Where a brake caliper's parking shaft leaves the housing, road dirt must be kept from its bearing and seal. Heights are from the top of the housing's neck.
- Neck: 26 mm across, standing 4 mm above a bracket plate.
- Shaft: through the middle, turning 40° at each use. It is 14.96 mm across at the neck's top and tapers to 14.16 mm at the lever.
- Lever on the shaft: its underside is 1.5 mm above the neck and must turn freely.
- A fixed pin beside the neck leaves a radius of 20 mm.
- It is pushed on by hand before the lever is fitted, and must stay on without a clamp.
- Salt water, stones, -40 to 120 °C.
- 200,000 a year.

With only 1.5 mm under the lever there is no height for a bellows, and a 40° turn does not need one. The boot is a flat cap with a skirt, moulded in EPDM for weather and temperature.

Its top is 1.3 mm thick, which leaves 0.2 mm below the lever. The hole is moulded at 12.7 mm, because the neck pushes the skirt out by 0.65 mm a side and the top goes with it, which opens the hole by about 0.75 mm a side. A hole moulded at 14.2 mm, 0.38 mm a side less than the shaft, would open to 15.7 mm, stand some 0.37 mm clear of the shaft all round and let dirt in. From 12.7 mm it opens to about 14.2 mm, and the lip's lower edge presses on the shaft with 0.38 mm of interference all round and wipes it as it turns. Toward the lever the shaft tapers and the grip fades to almost nothing. The hole must stretch by 1.5 mm to pass the shaft's end, which a hand can do; if the lip turns up on the way, it is pressed flat on the neck before the lever is fitted.

The skirt reaches down 4 mm to the bracket plate. Its bore is 24.7 mm on a 26 mm neck; that stretch of 5% holds it without a clamp. The skirt wall is 2.65 mm, thicker than the lip, so it grips firmly while the lip stays supple. At 30 mm across, the cap clears the pin beside it.

CAD program (OpenSCAD, mm):

```openscad
// Lever boot.

$fn = 96;

TOP_Z = 148;
NECK_D = 26;
NECK_TOP = 156;
SHAFT_D = 15;
SHEET_T = 4;
LEVER_Z = 157.5;

top = LEVER_Z - 0.2 - NECK_TOP;
skirt = TOP_Z + SHEET_T - NECK_TOP;
lip = SHAFT_D / 2 - 1.15;  // the hole's radius as moulded, before the neck stretches it by about 0.75
outer_r = 15;
edge_r = 0.5;

rotate_extrude()
    polygon(concat(
        [[NECK_D / 2 - 0.65, skirt], [outer_r, skirt]],
        [for (a = [0 : 7.5 : 90])
            [outer_r - edge_r + edge_r * cos(a), top - edge_r + edge_r * sin(a)]],
        [[lip, top], [lip, 0], [NECK_D / 2 - 0.65, 0]]
    ));
```
